- Rear housing and stand of a drone's loudspeaker. Datum: horn axis at the driver's front face; y aft, z up.
- Horn: round neck, 66 mm, ending at y 0, with three 2.3 mm screw holes on a 28 mm radius, one at the top.
- Driver: flange 64 x 2 mm with three 3.4 mm holes in line with the horn's, body 44 mm across to y 20, terminals out to x 25 at z -2.5. It must be clamped against the horn.
- Amplifier: 36 x 20 x 9 mm, two M3 threads 24 mm apart, behind the driver.
- Aerial socket: 6.35 mm thread, facing aft.
- Roof plate: top at z -65; two 3.4 mm holes at x ±9.5, y 19, and a lead grommet between them, lip 10 mm across.
- Whole loudspeaker: about 0.35 kg, 3 g landings.
- Rain and sun; 120 a year.

Housing and stand are one piece, so no joint is needed under the drum. PA12 printed from powder allows this, with tubes and cable duct inside, and needs no mould for 120 a year.

The drum is 75 mm across and 40 mm long, with 1.8 mm walls. Its front laps 4 mm over the horn's neck. Three tubes run from the back wall to the driver's flange; screws sunk in them pull the horn on and clamp the driver between. The amplifier and aerial sit on the 2 mm back wall.

A column of 28 x 18 mm carries the drum's axis 65 mm above the roof, on a foot of 56 x 22 mm. At 3 g the loudspeaker pushes with 10 N; fore and aft that is 0.67 N m, which pulls about 30 N on each of the two screws. The leads come up through a 6 mm duct in the column, with a recess for the grommet.

Unsealed, the drum would not keep rain out: the lap has a gap of 0.2 mm all round, the back wall is pierced for the three tubes, the amplifier's screws and the aerial, and water that enters runs down the duct to the roof's grommet and screw holes. So at assembly the lap, the screw heads in the tubes and on the back wall, the aerial socket's rim, the foot's rim and the grommet round its leads are sealed with silicone. It is a neutral-curing one, as the acid from the common kind would corrode the amplifier and its contacts. Whoever opens the drum peels it off and lays it anew. Against the sun the drum is painted, before assembly, since paint does not hold on silicone.

The model, in FreeCAD:

```python
"""Horn drum. The origin lies on the horn's axis, 12 mm aft of the driver's front face; y points aft, z up."""

import math
import FreeCAD as App
import Part
from FreeCAD import Vector

CLEAR = {2: 2.4, 2.2: 2.6, 2.5: 2.9, 2.9: 3.4, 3: 3.4, 4: 4.5}
PILOT = {2.2: 1.7, 2.9: 2.3}  # for thread-forming screws in plastics
LEAD = 0.4  # lead-in chamfer
PLATE = 2
ROOF_Z = 429.5
TOP_T = 2
GASKET_GAP = 2
TOP_Z = ROOF_Z + GASKET_GAP


def pair(x, y=0):
    return [(x, y), (-x, y)]


def polar(radius, count, start=0):
    return [(radius * math.cos(math.radians(start + 360 * k / count)), radius * math.sin(math.radians(start + 360 * k / count))) for k in range(count)]


SHELL_PLAY = 0.4
SMA_HOLE = 6.5
AMPLIFIER = (36, 20, 9, 24)
GROMMET_LIP = 1.5
HORN_Z = 498.5
HORN_WALL = 1.8
NECK_D = 66
DRUM_D, DRUM_FRONT, DRUM_REAR, DRUM_R, DRUM_LAP = 75, -16, 24, 2, 4
SPEAKER_FLANGE_T = 2
SPEAKER_Y = DRUM_FRONT + DRUM_LAP
HORN_SCREWS = polar(28, 3, 90)
HORN_BOSS = 8.5
HORN_SEAT = 4
STAND_Y, STAND_W, STAND_L, STAND_FOOT, STAND_FOOT_L, STAND_FOOT_T = 7, 28, 18, 56, 22, 3
STAND_SCREWS, STAND_HOLE = pair(9.5, STAND_Y), 6
WHIP_X = 18
WHIP_Z = 16
AMPLIFIER_Z = -7
Y = Vector(0, 1, 0)
Z = Vector(0, 0, 1)


def boss(at, along, d, length):
    return Part.makeCylinder(d / 2, length, Vector(*at), along)


def bore(body, at, along, d, depth, lead=0):
    body = body.cut(boss(at, along, d, depth))
    if lead:
        body = body.cut(Part.makeCone(d / 2 + lead, d / 2, lead, Vector(*at), along))
    return body


def panel(x0, x1, y0, y1, radius, z, height):
    """A plate with rounded upright edges."""
    box = Part.makeBox(x1 - x0, y1 - y0, height, Vector(x0, y0, z))
    return box.makeFillet(radius, [e for e in box.Edges if e.BoundBox.ZLength > height / 2])


foot, clamp = TOP_Z + TOP_T - HORN_Z, SPEAKER_Y + SPEAKER_FLANGE_T

drum = boss((0, DRUM_FRONT, 0), Y, DRUM_D, DRUM_REAR - DRUM_FRONT)
drum = drum.makeFillet(DRUM_R, [e for e in drum.Edges if isinstance(e.Curve, Part.Circle)])
stand = panel(-STAND_W / 2, STAND_W / 2, STAND_Y - STAND_L / 2, STAND_Y + STAND_L / 2, 1, foot, -foot)
stand_foot = panel(-STAND_FOOT / 2, STAND_FOOT / 2, STAND_Y - STAND_FOOT_L / 2, STAND_Y + STAND_FOOT_L / 2, 1, foot, STAND_FOOT_T)
part = drum.fuse(stand).fuse(stand_foot).removeSplitter()

part = bore(part, (0, DRUM_FRONT, 0), Y, NECK_D + SHELL_PLAY, DRUM_LAP, LEAD)  # the lap is sealed with silicone at assembly
part = bore(part, (0, SPEAKER_Y, 0), Y, DRUM_D - 2 * HORN_WALL, DRUM_REAR - PLATE - SPEAKER_Y)

for x, z in HORN_SCREWS:  # tubes that press the driver on the horn
    part = part.fuse(boss((x, clamp, z), Y, HORN_BOSS, DRUM_REAR - clamp)).removeSplitter()
    part = bore(part, (x, clamp, z), Y, CLEAR[2.9], HORN_SEAT)
    part = bore(part, (x, clamp + HORN_SEAT, z), Y, 6, DRUM_REAR - clamp)

part = bore(part, (0, STAND_Y, foot), Z, STAND_HOLE, -foot)
part = bore(part, (0, STAND_Y, foot), Z, STAND_HOLE + 4.6, GROMMET_LIP + 0.5)  # room for the grommet
for x, y in STAND_SCREWS:
    part = bore(part, (x, y, foot), Z, PILOT[2.9], 12)

part = bore(part, (WHIP_X, DRUM_REAR, WHIP_Z), -Y, SMA_HOLE, PLATE)
for x, z in pair(AMPLIFIER[3] / 2, AMPLIFIER_Z):
    part = bore(part, (x, DRUM_REAR, z), -Y, CLEAR[3], PLATE)

result = part.removeSplitter()
Part.show(result)
```
